A lamp's head is tilted by a pinion of module 1 with a 20 mm pitch radius, a 20° pressure angle and a 5.3 mm face. Design the upright piece that drives it, moving 18.8 mm down and 18.3 mm up from mid-position. Take the pinion's axis as datum. In mid-position the piece's foot stands in a collar's slot, 5.0 mm wide and 5 mm deep, whose floor is 95 mm below the axis and whose M2.5 screw comes up 21.5 mm in front of it. A backing roller's face is 24.03 mm in front of the axis. Sideways, a disc and the roller's flange leave 5.16 mm. The drive force reaches 22 N, dry and indoors. Ten a year are needed.

The drive needs a straight rack. I cut a strip of 4.76 mm 6061-T6 plate by laser, which fits both the 5.0 mm slot and the 5.16 mm side room, and then cut the teeth with a gear cutter. Hard anodising protects the flanks.

The strip runs from 19 to 24 mm in front of the axis. Its tooth tips therefore stand 1 mm inside the 20 mm pitch radius, and its back runs 0.03 mm from the roller. The roller matters: the teeth push the rack away with 22 x tan 20° = 8 N.

Seventeen teeth reach about 25 mm each way, beyond the 18.8 mm travel. Teeth 2.25 mm deep leave a 2.75 mm back. There the off-centre push gives about 58 N mm / 6 mm³ + 1.7 = 11 MPa. A tapped hole 6 mm deep in the foot takes the screw.

The part in FreeCAD (millimetres):

```python
"""Tongue B. The tilt rack. Its origin is on the axle, where a tooth stands."""

from math import pi, radians, tan
import FreeCAD as App
import Part
from FreeCAD import Vector

PLATE_T = 4.76
SCREW_D = 2.5
AXLE_X = -46
AXLE_Z = 295
MODULE = 1
TEETH = 40
PRESSURE_ANGLE = 20
PITCH_R = MODULE * TEETH / 2
SLEEVE_B_TOP = 199.5
COLLAR_B_H = 5
COLLAR_B_Z = SLEEVE_B_TOP - COLLAR_B_H
OUTRIGGER_H = 10.5
RACK_SEAT = 5
RACK_Y, RACK_BACK, RACK_TEETH_FROM, RACK_TOP = 18, 24, -8.5 * pi, 7.5 * pi
RACK_Z = COLLAR_B_Z + OUTRIGGER_H - RACK_SEAT - AXLE_Z
RACK_FRONT = PITCH_R - MODULE
RACK_X = (RACK_FRONT + RACK_BACK) / 2

RACK_AT = (AXLE_X + RACK_X, RACK_Y + PLATE_T / 2)
RACK_TAP = 6

depth, lean = 2.25 * MODULE, tan(radians(PRESSURE_ANGLE))
root = pi * MODULE / 4 - 1.25 * MODULE * lean
top = RACK_TOP + pi * MODULE * 3 / 4

points = [(RACK_BACK, RACK_Z), (RACK_FRONT, RACK_Z)]
for k in range(round((RACK_TOP - RACK_TEETH_FROM) / (pi * MODULE)) + 1):
    z = RACK_TEETH_FROM + k * pi * MODULE
    points += [
        (RACK_FRONT, z - root - depth * lean),
        (RACK_FRONT + depth, z - root),
        (RACK_FRONT + depth, z + root),
        (RACK_FRONT, z + root + depth * lean),
    ]
points += [(RACK_FRONT, top), (RACK_BACK, top)]

profile = Part.makePolygon([Vector(x, RACK_Y, z) for x, z in points + points[:1]])
rack = Part.Face(profile).extrude(Vector(0, PLATE_T, 0))
rack = rack.cut(Part.makeCylinder(SCREW_D / 2, RACK_TAP, Vector(RACK_X, RACK_AT[1], RACK_Z)))

result = rack
Part.show(result)
```
